On the front of a sliding column holder, a plate has to join three things: the slider's neck behind, a rotary valve in front and a cartridge shelf on top. Measure x from the centreline, y backward from the cabinet front and z from the valve axis.

The valve's rear face is at y 60. It is 31 mm in diameter, with an 18 mm pilot projecting about 2 mm and M3 threads at x ±12.25, z 0. Inside it, springs push backward on the plate with 110 N. A 6 mm stem passes through on the axis. The neck, 10 mm wide, ends at y 68 and has M3 threads at x 0, z 40.5 and 82.5; the valve is already on the plate when it is fitted. Three 3.2 mm tubes cross side by side at z 60.5, 3.5 mm apart. The shelf rests at z 88.5, with M3 screws coming down at x ±19, y 64.

Solvent drips over all of it. 300 a year.

The faces at y 60 and y 68 leave 8 mm, and the plate fills it. That is also enough to tap M3 threads into the top edge for the shelf, with 2.5 mm of metal on each side. It is milled from 6061 plate and anodised black.

An 18.25 mm recess, 2 mm deep, centres the valve. Its 6 mm floor takes the spring thrust. Counting only that floor across the 24.5 mm between screws, stress is (110 × 24.5/4) / 70 = 10 MPa.

The valve's screws enter from behind, and their heads are sunk 3.5 mm so that nothing stands out of the rear face. The two neck screws enter from the front and are sunk too, since they are driven after the valve is on.

The stem gets a 6.5 mm hole. The tubes share one 22 × 7 mm slot with round ends. The plate is 48 mm wide and 107 mm high, with its lower corners rounded.

The model, in build123d:

```python
"""Carriage plate."""

from itertools import product as combinations
from build123d import *

FRONT = (0, -1, 0)
BACK = (0, 1, 0)
UP = (0, 0, 1)
PITCH = {3: 0.5, 4: 0.7, 5: 0.8, 6: 1, 6.35: 0.907, 10: 1, 16: 1.5}  # 6.35 is 1/4-28 UNF; 10 and 16 are fine threads
CLEAR = {3: 3.4, 4: 4.5, 5: 5.5}
SHEET = 2
VALVE_D = 31
SLEEVE_D = 18
PILOT_L = 2
STEM_D = 6
PLATE_W, PLATE_Y, PLATE_Z, TUBE_WINDOW_Z = 48, (60, 68), (-18.5, 88.5), 60.5
SHELF_T = 9


def pair(spacing, middle=0):
    return middle - spacing / 2, middle + spacing / 2


def seats(way, x, y, z):
    """Places for screws and fittings whose heads face that way: each combination of the coordinates."""
    rows = [v if isinstance(v, (tuple, list)) else (v,) for v in (x, y, z)]
    return [Location(Plane(point, z_dir=way)) for point in combinations(*rows)]


def sunk(places, depth):
    return [at * Pos(0, 0, -depth) for at in places]


VALVE_SCREWS = seats(BACK, pair((VALVE_D + SLEEVE_D) / 2), PLATE_Y[1] - 3.5, 0)
PLATE_SCREWS = seats(FRONT, 0, PLATE_Y[0] + 3, (40.5, 82.5))
SHELF_SCREWS = seats(UP, pair(38), sum(PLATE_Y) / 2, PLATE_Z[1] + SHELF_T - 2.5)


def across(axis, at):
    """The sketch plane square to an axis; sketches lie in the other two, in their order."""
    return {"x": Plane.YZ.offset(at), "y": Plane.XZ.offset(-at), "z": Plane.XY.offset(at)}[axis]


def panel(u, v, r=0, mode=Mode.ADD):
    """A rectangle of a sketch, between two values each way."""
    with Locations((sum(u) / 2, sum(v) / 2)):
        size = abs(u[1] - u[0]), abs(v[1] - v[0])
        RectangleRounded(*size, r, mode=mode) if r else Rectangle(*size, mode=mode)


def rod(d, start, end, places=(Location(),), mode=Mode.ADD):
    with Locations(*sunk(places, -min(start, end))):
        Cylinder(d / 2, abs(end - start), align=(Align.CENTER, Align.CENTER, Align.MIN), mode=mode)


def drill(places, d, depth=3 * SHEET):
    rod(d, -depth, 0, places, Mode.SUBTRACT)


def tap(places, d, depth):
    """A blind thread, drilled two pitches deeper."""
    drill(places, d, depth)
    drill(places, round((d - PITCH[d]) * 20) / 20, depth + 2 * PITCH[d])


def counterbore(places, d, head, depth):
    """Screw holes under the places, and room for the heads above them."""
    drill(places, CLEAR[d], depth)
    rod(head, 0, 5, places, Mode.SUBTRACT)


with BuildPart() as plate:
    with BuildSketch(across("y", PLATE_Y[0])) as face:
        panel(pair(PLATE_W), PLATE_Z)
        fillet(face.vertices().group_by(Axis.Y)[0], 3)
        with Locations((0, TUBE_WINDOW_Z)):
            SlotOverall(22, 7, mode=Mode.SUBTRACT)
        with Locations((0, TUBE_WINDOW_Z + 10)):
            Circle(1.5, mode=Mode.SUBTRACT)
        Circle(STEM_D / 2 + 0.25, mode=Mode.SUBTRACT)
    extrude(face.sketch, PLATE_Y[1] - PLATE_Y[0], dir=BACK)
    drill(seats(FRONT, 0, PLATE_Y[0], 0), SLEEVE_D + 0.25, PILOT_L)
    counterbore(PLATE_SCREWS + VALVE_SCREWS, 3, 6, 5)
    tap(sunk(SHELF_SCREWS, SHELF_T - 2.5), 3, 7)

result = plate.part
```
